Two identical trays, back to back, frame the forearm of a tendon-driven robot hand; 240 a year. Datum: y = 0 midway between them, x from the centre, z up from the arm.

- Eight servos, 34 x 20 mm, on your outer face: middles at x = ±17.25, z = 54.5, 75, 95.5, 116. Outputs 7.5 toward +x, pilots 11 x 1, two M2 screws each at (-15, -8) and (15, 8) from the middle.
- Sixteen spools at x = ±9.75 and ±24.75 in those rows. Each has a 7 x 11 x 3 bearing in either tray, inner faces at y = 5.2.
- A bar 4.5 high and 16.6 deep, which the spools' lines pull down with 223 N each at most, rests at z = 149.5. Notches from x = 23.1 to 29.35 on either side leave it 7.8 deep there, so that rails can pass. Its keel, 3.9 thick, hangs midway between the trays down to z = 142.
- Base: M3 at x = ±31.25, y = 6.3, z = 13. Neck: M3 at x = ±20, y = 5.3, z = 237, and a 2 mm dowel at x = 20, y = 1.9.
- A 30 mm fan at z = 29, M3 at x = ±12, z = 41.
- Covers and a circuit board, on M2 screws.

Dry room air.

Sixteen bearing seats have to line up with those of the other tray, so I mill the piece from 6061 plate.

It is a 1.5 mm web with ribs 4.1 deep. That depth lets one straight 11.02 bore hold a near bearing and the servo's pilot, 3 + 1 mm. A far bearing's bore stops on a lip of 9.8. Rings of 13.4 leave 1.2 mm of wall round each seat, and ribs between them carry the screw threads.

The lines pull the spools up and the bar down, so that load closes inside the trays. With all sixteen at peak, each tray carries 16 x 223 / 2 = 1.8 kN. Its narrowest section, between the windows above the servos, is 68 mm²: 26 MPa.

A 2.5 mm ledge under the bar and lands on the two rails shut it in. The trays meet at the neck and on 5 mm pillars above, below and between the spools; a dowel on each side aligns them. Inside corners are 1.6 for the cutter. Those where the ledge meets the rails, and the web's lower edge the legs, are drawn sharp; they must get 1.6 too, which the bar's notches clear.

CAD program (CadQuery, mm):

```python
"""Drive tray. Half of the forearm's frame: a ribbed web with a bearing seat for every spool and eight servos on its flat face, two legs, and two rails that rise to the neck."""

import math
import cadquery as cq

WRIST_Z = 244
LEAD = 0.3
DOWEL_FIT = 2.02
NECK_H = (-7, 3)
NECK_SCREWS = [(x, y) for x in (-20, 20) for y in (-5.3, 5.3)]
NECK_DOWELS = [(side * 20, side * 1.9) for side in (-1, 1)]  # one in each tray
DRIVE_SIZE = (34, 20, 23)
DRIVE_OFFSET = 7.5
DRIVE_GAP = 0.5
DRIVE_BOLTS = [(side * 15, side * 8) for side in (-1, 1)]
DRIVE_MIDDLES = [side * (DRIVE_SIZE[0] + DRIVE_GAP) / 2 for side in (-1, 1)]
DRIVE_ROWS = [116 - row * (DRIVE_SIZE[1] + DRIVE_GAP) for row in range(4)]
DRIVE_SPOTS = [(x + bank * DRIVE_OFFSET, z, bank) for x in DRIVE_MIDDLES for bank in (-1, 1) for z in DRIVE_ROWS]  # x and z of a spool, and the side of its servo
TRAY_X, TRAY_Y, TRAY_Z = DRIVE_MIDDLES[1] + DRIVE_SIZE[0] / 2, (5.2, 9.3), (13, WRIST_Z + NECK_H[0])
WEB_T, RIB_W, RING_D, TRAY_CORNER = 1.5, 4, 13.4, 1.6
LEG_W, FOOT_L, RAIL_X, TOP_X, TOP_Y, TOP_L = 6, 9, (24.7, 29.3), (17, 23.3), 8.3, 10
LEG_X, RIB_MIDDLE = TRAY_X - LEG_W / 2, sum(TRAY_Y) / 2
PILLAR_D, PILLAR_X, TRAY_SCREWS, TRAY_DOWEL = 5, DRIVE_SPOTS[-1][0], (42, 128.5), sum(DRIVE_ROWS) / len(DRIVE_ROWS)  # the trays meet on pillars, between a column's tendons
TRAY_WINDOWS, PEEP = [(-19.5, -10), (-5, 5), (10, 19.5)], (8, 6.4)  # spans in x of those above the drives; size of those between the rows
COVER_SCREWS = [(TRAY_X, 31.5), (RAIL_X[1], 191)]
BEARING = (7, 8.05, 11, 3)  # MR117ZZ: bore, over the inner ring, outside, width; the one beside the loaded tendon carries 93 N rated and 176 N at peak, of 202 N static
BEARING_SEAT, BEARING_LIP, BEARING_PLAY = BEARING[2] + 0.02, 9.8, 0.1
SHEATH_BAR_Z = (149.5, 154)
KEEL_Y, KEEL_Z, LEDGE_Y, LAND_L, BAR_PLAY = 2, 142, 6.8, 3, 0.05  # its keel; the trays' ledge that it stands on, and their lands that shut it in
FOOT_SCREWS = [(x, y) for x in (-LEG_X, LEG_X) for y in (-6.3, 6.3)]
FAN_PITCH = 24
FAN_BORE = 28.4
FAN_Z = 29
FAN_SCREWS = [(side * FAN_PITCH / 2, FAN_Z + FAN_PITCH / 2) for side in (-1, 1)]
STANDOFFS = [(x, z) for x in (-LEG_X, LEG_X) for z in (24, 39)]
CLEAR = {1.6: 1.8, 2: 2.2, 2.2: 2.4, 2.5: 2.7, 3: 3.4, 6: 6.6}
X, Y, Z = cq.Vector(1, 0, 0), cq.Vector(0, 1, 0), cq.Vector(0, 0, 1)
SIDES = (-1, 1)


def at_y(y):
    """Workplane with x and z as its axes; it extrudes toward -y."""
    return cq.Workplane("XZ", origin=(0, y, 0))


def link(start, end, wide):
    """A slot on the tray's face, between the centres of its two ends."""
    (x0, z0), (x1, z1) = start, end
    angle = math.degrees(math.atan2(z1 - z0, x1 - x0))
    return at_y(TRAY_Y[1]).pushPoints([((x0 + x1) / 2, (z0 + z1) / 2)]).slot2D(math.dist(start, end) + wide, wide, angle)


def round_in(face, radius):
    """Wires of a face with all its inside corners rounded, as a cutter leaves them."""
    outer = face.outerWire().offset2D(radius)[0].offset2D(-radius)[0]
    return [outer, *[wire.offset2D(-radius)[0].offset2D(radius)[0] for wire in face.innerWires()]]


def mirrored(half):
    return [*half, *[(-u, v) for u, v in reversed(half)]]


def block(x, y, z):
    middle = (sum(x) / 2, sum(y) / 2, sum(z) / 2)
    return cq.Workplane("XY", origin=middle).box(*(abs(b - a) for a, b in (x, y, z)))


def stud(at, along, d, length):
    return cq.Workplane(cq.Plane(at, normal=along)).circle(d / 2).extrude(length)


def hole(at, along, d, depth, lead=0):
    """The cutter of a hole from a point on a face, with a 45 degree lead-in or countersink."""
    cutter = stud(at, along, d, depth)
    if lead:
        cutter = cutter.union(cq.Workplane(obj=cq.Solid.makeCone(d / 2 + lead, d / 2, lead, cq.Vector(at), along)))
    return cutter


def tray_edge():
    """Outer edge of a tray's leg, side and rail, from the foot to the neck."""
    low, top = TRAY_Z
    return [(TRAY_X, low), (TRAY_X, DRIVE_ROWS[0] + 11), (RAIL_X[1], KEEL_Z - 5), (RAIL_X[1], top - 42), (TOP_X[1], top - TOP_L), (TOP_X[1], top)]


(low, top), (inner, face), (bar_low, bar_high) = TRAY_Z, TRAY_Y, SHEATH_BAR_Z
sill, shoulder = FAN_SCREWS[0][1] - 3, PILLAR_X - PILLAR_D / 2 - 0.5
side_rib = [*tray_edge(), (TOP_X[0], top), (TOP_X[0], top - TOP_L), (TOP_X[0] + 3, top - TOP_L - 6), (RAIL_X[0], top - 43), (RAIL_X[0], KEEL_Z - 5), (shoulder, TRAY_SCREWS[1] + 1),
            (shoulder, DRIVE_ROWS[0]), (TRAY_X - RIB_W, DRIVE_ROWS[0]), (TRAY_X - RIB_W, DRIVE_ROWS[-1]), (shoulder, DRIVE_ROWS[-1]), (shoulder, TRAY_SCREWS[0] - 2),
            (TRAY_X - LEG_W, sill - 6), (TRAY_X - LEG_W, low)]
bolts = [(x + u, z + v) for x in DRIVE_MIDDLES for z in DRIVE_ROWS for u, v in DRIVE_BOLTS]
seats = [spot[:2] for spot in DRIVE_SPOTS]
rib_h = face - inner

ribs = at_y(face).pushPoints(seats).circle(RING_D / 2).extrude(rib_h)
ribs = ribs.union(at_y(face).pushPoints([(x, z) for x in DRIVE_MIDDLES for z in DRIVE_ROWS]).rect(2 * DRIVE_OFFSET, RIB_W).extrude(rib_h))
for side in SIDES:
    ribs = ribs.union(at_y(face).polyline([(side * x, z) for x, z in side_rib]).close().extrude(rib_h))
    ribs = ribs.union(block((side * shoulder, side * TRAY_X), TRAY_Y, DRIVE_ROWS[1:3]))
for above, below in zip(DRIVE_ROWS, DRIVE_ROWS[1:]):  # diagonals, which take the servos' inner screws
    reach = DRIVE_MIDDLES[1] - DRIVE_OFFSET
    ribs = ribs.union(link((-reach, below), (reach, above), RIB_W + 0.2).extrude(rib_h))
lone = [(x, z) for x, z in bolts if abs(x) < RIB_W and not DRIVE_ROWS[-1] < z < DRIVE_ROWS[0]]
for at, wide in [(at, RIB_W) for at in lone] + [(at, RIB_W + 1.5) for at in FAN_SCREWS]:  # each of these bosses grows from the nearest seat
    seat = min(seats, key=lambda spot: math.dist(spot, at))
    ribs = ribs.union(link(seat, at, wide).extrude(rib_h))
tray = at_y(face).newObject(round_in(ribs.faces(">Y").val(), TRAY_CORNER)).toPending().extrude(rib_h)

web = (
    at_y(face)
    .polyline(mirrored([(TRAY_X, sill), *tray_edge()[1:3], (RAIL_X[1], bar_low)]))
    .close()
    .extrude(WEB_T)
    .cut(at_y(face).pushPoints([(0, FAN_Z)]).circle(FAN_BORE / 2 - 1).extrude(WEB_T))
    .cut(
        at_y(face)
        .pushPoints([(x, (above + below) / 2) for x in DRIVE_MIDDLES for above, below in zip(DRIVE_ROWS, DRIVE_ROWS[1:])])
        .slot2D(*PEEP)
        .extrude(WEB_T)
    )
)
for span in TRAY_WINDOWS:
    web = web.cut(block(span, (face - WEB_T, face), (DRIVE_ROWS[0] + 11, bar_low - LAND_L - 1)).edges("|Y").fillet(3))
tray = tray.union(web)
tray = tray.union(block((-RAIL_X[1], RAIL_X[1]), (LEDGE_Y, face), (bar_low - LAND_L, bar_low)))  # the ledge

for side in SIDES:
    rail, end = [side * x for x in RAIL_X], [side * x for x in TOP_X]
    for span in ((bar_low - 2 * LAND_L, bar_low), (bar_high + BAR_PLAY, bar_high + LAND_L)):
        tray = tray.union(block(rail, (KEEL_Y, inner), span))
    tray = tray.union(block((side * (TRAY_X - LEG_W), side * TRAY_X), (KEEL_Y, inner), (low, low + FOOT_L)))
    tray = tray.union(block(rail, (inner - WEB_T, inner), [COVER_SCREWS[1][1] + way * RIB_W for way in SIDES]))  # makes up for the cover screw's hole
    tray = tray.union(block(end, (0, inner), (top - TOP_L, top)))
    for z in (*TRAY_SCREWS, TRAY_DOWEL):
        tray = tray.union(stud((side * PILLAR_X, 0, z), Y, PILLAR_D, inner))
        tray = tray.cut(hole((side * PILLAR_X, 0, z), Y, DOWEL_FIT if z == TRAY_DOWEL else CLEAR[2] if side > 0 else 2, face))
    for x, z in COVER_SCREWS:
        tray = tray.cut(hole((side * x, RIB_MIDDLE, z), X * -side, 2, LEG_W + 1))
tray = tray.cut(block((-TRAY_X, TRAY_X), (TOP_Y, face), (top - TOP_L / 2, top)))

for x, z, bank in DRIVE_SPOTS:  # a servo's pilot shares the bore of its spool's near bearing; a far bearing stops on a lip
    if bank > 0:
        tray = tray.cut(hole((x, face, z), Y * -1, BEARING_SEAT, rib_h, LEAD))
    else:
        tray = tray.cut(hole((x, inner, z), Y, BEARING_SEAT, BEARING[3] + BEARING_PLAY, LEAD))
        tray = tray.cut(hole((x, inner, z), Y, BEARING_LIP, rib_h))
for thread, spots in ((2, bolts + STANDOFFS), (3, FAN_SCREWS)):
    tray = tray.cut(at_y(face).pushPoints(spots).circle(thread / 2).extrude(rib_h))
for spots, z, along, d, depth in ((NECK_SCREWS, top, Z * -1, 3, 7.8), (NECK_DOWELS, top, Z * -1, DOWEL_FIT, 4), (FOOT_SCREWS, low, Z, 3, 7.5)):
    for x, y in spots:
        if y > 0:
            tray = tray.cut(hole((x, y, z), along, d, depth))

result = tray
```
